What does a clamp jaw turn on? On this part, which crosses the clamp's body from side to side.

The body's sides are 2 mm sheet, 366 mm apart inside, each with a 10.5 mm hole on the shaft's axis. They are soft on their own and should be held apart and tied together here. The jaw's hub runs on two flanged bronze bushes, 16 mm bore and 16 mm long, one close beside each side sheet.

At full grip the jaw pulls on the shaft with 3.2 kN, shared by both bushes. It swings 31° at each grip, 400 times a shift, in cement dust. The shaft itself doesn't turn. It must come out for new bushes. Two per machine, 600 a year.

A plain round bar, 366 mm long, fits between the sides and acts as their spacer. Each end is tapped M10, 22 mm deep. A bolt through each side clamps the sheet to the bar's face, so the shaft ties the body together, can't turn, and comes out once both bolts are undone.

Each bush brings 1.6 kN about 8 mm from the end. That bends the bar with 13 N m, which makes under 40 MPa even where the thread hollows it. The bush pressure is 1,600 / (16 × 16) = 6.3 MPa.

Wear matters more than strength, so the bar is C45 with a ground surface. It starts as bright bar, faced and tapped, and is then centreless ground to 15.95 mm over its whole length. One diameter without steps suits that process and lets the jaw slide on from either end. Edges are broken by 0.4 mm to spare the bushes. Blackening keeps the size.

CAD program (CadQuery, mm):

```python
"""Jaw shaft."""

import cadquery as cq

JAW_BUSH = dict(bore=16, od=22, length=16, flange=28)
RUN_FIT = 0.05
EDGE_BREAK = 0.4
SHELL_W = 370
SHELL_T = 2
SHAFT_THREAD = 10
SHAFT_TAP = 22
SHELL_INSIDE = SHELL_W - 2 * SHELL_T

shaft = (
    cq.Workplane("XY")
    .circle((JAW_BUSH["bore"] - RUN_FIT) / 2)
    .extrude(SHELL_INSIDE)
    .edges("%CIRCLE")
    .chamfer(EDGE_BREAK)
    .faces(">Z")
    .workplane()
    .hole(SHAFT_THREAD, SHAFT_TAP)
    .faces("<Z")
    .workplane()
    .hole(SHAFT_THREAD, SHAFT_TAP)
)

result = shaft
```
